- The top edge of a narrow mesh beside a pen's door; it joins the tops of four uprights and holds them to the frame.
- Datum: middle of the frame's top tube, at its underside.
- This wire's axis is 6 mm below the datum, against the frame's front face.
- The frame is 15 mm tube. Its bends have 52.5 mm inside radius, centred 52.5 mm below the datum and 43 mm to either side.
- The uprights are 2.3 mm thick, at x = ±18.2 and ±54.6.
- Load: 150 N outward at the middle, as from two paws.
- The shop's mesh wire is 2.3 or 3 mm thick.
- Outdoors; 60,000 a year.

At this height the frame is already bending inward, so the wire ends on the bends and not on the legs. The inner faces of the bends are 67.4 mm from the middle. A 153 mm wire reaches 76.5 mm each way, which laps the tube by 9 mm along the wire and leaves the end 15 mm short of the tube's outer edge.

Both ends are tacked, so the wire can pull as a tie. As a clamped beam alone, 3 mm wire would see 150 × 135 / 8 / 2.65 = 955 MPa, above the 355 MPa of its S355 steel. Some yielding is therefore likely; the lasting bend is estimated at under 1 mm and has to be tested.

The wire is straightened, cut square, resistance welded to the four uprights and powder coated with the gate.

The model, in CadQuery:

```python
"""Side top wire, along x. Its origin is the middle of its own axis, 6 mm below the brief's datum and 9 mm in front of it."""

from math import sqrt
import cadquery as cq

TUBE = 15
BEND_R = 60
SIDE_W = 221
CROSS_D = 3
LAP = 5  # wire ends lap the tubes' faces under their tacks, which takes up 1.5 of misfit each way
WIRE_GAP = 6
ARCH_R = BEND_R - TUBE / 2
TOP_INSET = round(TUBE + ARCH_R - sqrt((ARCH_R + LAP)**2 - (ARCH_R - WIRE_GAP)**2))  # a top wire laps both bends of its frame
length = SIDE_W - 2 * TOP_INSET

wire = cq.Workplane("YZ").workplane(offset=-length / 2).circle(CROSS_D / 2).extrude(length)

result = wire
```
